This joint piece hangs a powered leg from its hip knuckle. The leg swings sideways on a pin above and twists about its own length below. Distances are down from the pin's axis.

- Pin: 16 mm, running fore and aft, 45 mm between its end faces.
- Knuckle tongue: 28 mm thick plus a 1 mm bush flange on each side. Its tail reaches 24 mm down.
- Outward stop: the tongue's horn lands on a level face at 13 mm, on the outer side.
- Inward stop: an M10 set screw from the outer side at 20.5 mm, loaded with 8.3 kN.
- Thigh tube: its top edge is at 37.5 mm, where its 32 mm bore has a 1 mm chamfer. It holds a 30 mm bush from 42 to 57 mm, and a 25 mm bush whose flange, at 89 mm, takes the thrust.
- A 6 mm cross pin in the tube, at 104.5 mm, retains the leg and allows 20° of twist each way.
- Walking bends the lower part with 185 N m.
- 80 a year, for either leg.

Bending where the fork meets the tube decides this part. I mill it from one piece of 7075-T6 and turn the spigot on it, so there is no joint at the worst section. At 30 mm diameter, 185 N m gives 70 MPa nominal. A 5 mm root radius eases the notch and ends 1 mm above the upper bush. That root is left bare.

The fork is a 45 mm square block with a 30.2 mm slot, leaving cheeks of 7.4 mm. The outer wall stops 13 mm below the pin, where the horn lands. It is 10.5 mm thick, which gives the M10 stop screw its thread. A deeper pocket behind it clears the tail by 1.5 mm when the leg hangs straight. As the leg swings outward, the tail's corner, 24.7 mm from the pin's axis, passes the floor with 0.8 mm to spare.

The spigot steps down to 25 mm, and the step stands on the lower bush's flange. A 16 mm bore lightens it from below and ends 14 mm short of the root. The cross slot, 14 by 6.2 mm, sets the 20° limits.

The fork is symmetrical fore and aft, so one shape turned round serves both legs.

The model, in FreeCAD:

```python
"""Hip clevis. z points up, and the pin's axis lies along x at z = -52. Its outer side is -y; it is turned round for the right leg. Walking bends the spigot with 185 N m: 125 MPa in its fillet, which is left bare."""

from math import asin, radians, sin, tan

import FreeCAD as App
import Part
from FreeCAD import Vector

TWIST = 20
TONGUE_T = 28
ABDUCT_Z = -52
ABDUCT_PIN = 16
TAIL = 24
SILL = 13
POCKET = (-12, 17.5)
STOP_DOWN = 20.5
CLEVIS_HALF, CLEVIS_END, TWIST_Z, TWIST_PIN = 22.5, -88, -156.5, 6
SPIGOT = 30
SPIGOT_FILLET = 5
SPIGOT_STEP = -141
SPIGOT_TIP = 25
SPIGOT_END = -164
X, Y, Z = Vector(1, 0, 0), Vector(0, 1, 0), Vector(0, 0, 1)


def outline(corners, across, up):
    """The face inside corners (u, v) or (u, v, radius), with u along across and v along up."""
    points = [across * c[0] + up * c[1] for c in corners]
    runs = []
    for k, p in enumerate(points):
        r = corners[k][2] if len(corners[k]) > 2 else 0
        a = (points[k - 1] - p).normalize()
        b = (points[(k + 1) % len(points)] - p).normalize()
        half = a.getAngle(b) / 2
        reach = r / tan(half)
        middle = p + (a + b).normalize() * (r / sin(half) - r)
        runs.append((p + a * reach, middle, p + b * reach, r))
    edges = []
    for k, (start, middle, end, r) in enumerate(runs):
        before = runs[k - 1][2]
        if (start - before).Length > 1e-6:
            edges.append(Part.LineSegment(before, start).toShape())
        if r:
            edges.append(Part.Arc(start, middle, end).toShape())
    return Part.Face(Part.Wire(edges))


def rect(u0, u1, v0, v1, r=0):
    return [(u0, v0, r), (u1, v0, r), (u1, v1, r), (u0, v1, r)]


def prism(corners, axis, start, end):
    """Extrudes an outline along x (it lies in y, z) or z (in x, y)."""
    way, across, up = {"x": (X, Y, Z), "z": (Z, X, Y)}[axis]
    face = outline(corners, across, up)
    face.translate(way * start)
    return face.extrude(way * (end - start))


def turned(profile):
    """Revolves a half section (radius, z, corner radius) about z."""
    return outline(profile, X, Z).revolve(Vector(0, 0, 0), Z, 360)


TWIST_SLOT = SPIGOT_TIP / 2 * sin(radians(TWIST) + asin(TWIST_PIN / SPIGOT_TIP)) + 0.05
SPIGOT_BORE, SPIGOT_BORE_END = 16, -102
SPIGOT_SECTION = [(0, SPIGOT_BORE_END), (SPIGOT_BORE / 2, SPIGOT_BORE_END), (SPIGOT_BORE / 2, SPIGOT_END), (SPIGOT_TIP / 2 - 1, SPIGOT_END), (SPIGOT_TIP / 2 - 0.02, SPIGOT_END + 1.5),
                  (SPIGOT_TIP / 2 - 0.02, SPIGOT_STEP, 0.8), (SPIGOT / 2 - 0.3, SPIGOT_STEP), (SPIGOT / 2 - 0.02, SPIGOT_STEP + 1), (SPIGOT / 2 - 0.02, CLEVIS_END, SPIGOT_FILLET)]
CLEVIS_TOP = ABDUCT_Z + 15
JAW = TONGUE_T / 2 + 1.1  # each cheek clears a bush's flange

h, r = CLEVIS_HALF, TWIST_PIN / 2 + 0.1
clevis = prism(rect(-h, h, -h, h, 6), "z", CLEVIS_END, CLEVIS_TOP)
clevis = clevis.common(prism([(-h, CLEVIS_END), (h, CLEVIS_END), (h, -56, 15), (10, CLEVIS_TOP, 10), (-10, CLEVIS_TOP, 10), (-h, -56, 15)], "x", -h, h))
clevis = clevis.cut(prism(rect(-JAW, JAW, -2 * h, POCKET[1], 4.2), "z", ABDUCT_Z - SILL, CLEVIS_TOP))
clevis = clevis.cut(prism(rect(-JAW, JAW, *POCKET, 4.2), "z", ABDUCT_Z - TAIL - 1.5, CLEVIS_TOP)).removeSplitter()
clevis = clevis.fuse(turned([*SPIGOT_SECTION, (h - 2, CLEVIS_END), (h - 2, CLEVIS_END + 2), (0, CLEVIS_END + 2)])).removeSplitter()
clevis = clevis.cut(prism(rect(-TWIST_SLOT, TWIST_SLOT, TWIST_Z - r, TWIST_Z + r, r), "x", -h, h))  # the tube's cross pin holds the leg and limits its twist

# the pin's bore and its countersink
clevis = clevis.cut(Part.makeCylinder(ABDUCT_PIN / 2, 2 * h, Vector(-h, 0, ABDUCT_Z), X))
clevis = clevis.cut(Part.makeCone(ABDUCT_PIN / 2, ABDUCT_PIN / 2 + 0.3, 0.3, Vector(h - 0.3, 0, ABDUCT_Z), X))

# M10 through the outer wall
clevis = clevis.cut(Part.makeCylinder(10 / 2, h + POCKET[0], Vector(0, -h, ABDUCT_Z - STOP_DOWN), Y))

result = clevis.removeSplitter()
Part.show(result)
```
